Design the front of a 1U rack panel with a cable opening that a hanging bristle curtain closes. Datum: centre of the front face.

- Rack: finished width 482.6 ±0.4 mm; unit pitch 44.45 mm, at least 0.5 mm between panels. M6 or 10-32 screws at ±232.55 mm across, ±15.875 mm up. Posts 450 mm apart; 15 mm of depth behind their front faces.
- Opening: at least 350 x 18 mm.
- Curtain: 410 mm long, overlapping both ends of the opening. Its tips hang 9.9 mm below centre, 1.2 to 4.2 mm behind this part's back. They need a surface under them, clear by 0.5 to 1 mm.
- Curtain holder: a 0.8 mm steel strip joined to the back at seven pads, 12 x 8 mm, 66 mm apart, from 10.8 to 18.8 mm above centre. No fixing may show in front.
- Load: 50 N of cables on the opening's lower edge, sag under 1 mm, no sharp front edge.
- Dry rooms; black; 20,000 a year; low cost.

A flat 11.2 mm border under the opening would sag 1.8 mm at 50 N. Folded back at top and bottom, it sags about 0.8 mm with the load on the rear edge, which closes the gap to the panel below.

The upper of those folds is the sill. Its top lies 10.5 mm below centre, 0.6 mm under the tips, with a 2.5 mm outside radius in front. It is 394 mm long in a 400 x 21 mm window, because it is cut from the window's waste and the punch needs 3 mm at each end. Those ends keep a plain edge.

The top flange stiffens the upper border and leaves 8.7 mm of flat back for the 8 mm pads, which are spot welded. Both flanges are 444.5 mm long, to pass the posts.

DC01 sheet, 1.5 mm, goes through a progressive die and is powder coated. The bare height of 43.45 mm allows for the coat.

The model, in FreeCAD:

```python
"""Panel. Origin: the middle of the face."""

import math

import FreeCAD as App
import Part
from FreeCAD import Vector

WIDTH, HEIGHT = 482.6, 43.45  # 43.65 high with its powder coat
SLOT_X, SLOT_Z = 465.1, 31.75
SLOT_L, SLOT_W = 10, 7  # for M6 or 10-32 rack screws
PANEL_T = 1.5  # 1.7 with its powder coat
PANEL_R = 1  # inside the folds
CORNER_R = 0.75
WINDOW_L, WINDOW_H = 400, 21
FLANGE_L, FLANGE_DEPTH = 444.5, 10  # passes the 450 between the posts
SILL_L = 394  # the window's lower edge is folded back, and the cables lie on it
SLIT_W, SLIT_DEPTH = 0.1, 3.3  # each fold's ends are lanced, with no scrap, to past the bend; the coat fills the cut
FOLDS = [(HEIGHT / 2, 1, FLANGE_L), (-HEIGHT / 2, -1, FLANGE_L), (-WINDOW_H / 2, 1, SILL_L)]  # outside face, the way it looks, length

t, fold = PANEL_T, PANEL_R + PANEL_T


def make_plate(length, height):
    plate = Part.makeBox(length, t, height, Vector(-length / 2, 0, -height / 2))
    corners = [e for e in plate.Edges if e.BoundBox.YLength > t / 2]
    return plate.makeFillet(CORNER_R, corners)


def make_slot(x, z):
    r = SLOT_W / 2
    x1, x2 = x - SLOT_L / 2 + r, x + SLOT_L / 2 - r
    outline = Part.Wire([
        Part.LineSegment(Vector(x1, 0, z + r), Vector(x2, 0, z + r)).toShape(),
        Part.Arc(Vector(x2, 0, z + r), Vector(x2 + r, 0, z), Vector(x2, 0, z - r)).toShape(),
        Part.LineSegment(Vector(x2, 0, z - r), Vector(x1, 0, z - r)).toShape(),
        Part.Arc(Vector(x1, 0, z - r), Vector(x1 - r, 0, z), Vector(x1, 0, z + r)).toShape(),
    ])
    return Part.Face(outline).extrude(Vector(0, t, 0))


def make_flange(z, way, length):
    def point(y, depth):
        return Vector(-length / 2, y, z - way * depth)

    outer = fold - fold * math.sqrt(0.5)  # middles of the bend's arcs
    inner = fold - PANEL_R * math.sqrt(0.5)
    profile = Part.Wire([
        Part.LineSegment(point(FLANGE_DEPTH, 0), point(fold, 0)).toShape(),
        Part.Arc(point(fold, 0), point(outer, outer), point(0, fold)).toShape(),
        Part.LineSegment(point(0, fold), point(0, SLIT_DEPTH)).toShape(),
        Part.LineSegment(point(0, SLIT_DEPTH), point(t, SLIT_DEPTH)).toShape(),
        Part.LineSegment(point(t, SLIT_DEPTH), point(t, fold)).toShape(),
        Part.Arc(point(t, fold), point(inner, inner), point(fold, t)).toShape(),
        Part.LineSegment(point(fold, t), point(FLANGE_DEPTH, t)).toShape(),
        Part.LineSegment(point(FLANGE_DEPTH, t), point(FLANGE_DEPTH, 0)).toShape(),
    ])
    return Part.Face(profile).extrude(Vector(length, 0, 0))


# face, ears, window and slots
panel = make_plate(WIDTH, HEIGHT)
panel = panel.cut(make_plate(WINDOW_L, WINDOW_H))
for x in (-SLOT_X / 2, SLOT_X / 2):
    for z in (-SLOT_Z / 2, SLOT_Z / 2):
        panel = panel.cut(make_slot(x, z))
for z, _, length in FOLDS:
    cut_l = length + 2 * SLIT_W
    panel = panel.cut(Part.makeBox(cut_l, t, 2 * SLIT_DEPTH, Vector(-cut_l / 2, 0, z - SLIT_DEPTH)))

# flanges and sill
panel = panel.multiFuse([make_flange(*f) for f in FOLDS]).removeSplitter()

corners = [
    e for e in panel.Edges
    if e.BoundBox.YMin > FLANGE_DEPTH - 0.01 and e.BoundBox.XLength < 0.01
]
result = panel.makeFillet(CORNER_R, corners)
Part.show(result)
```
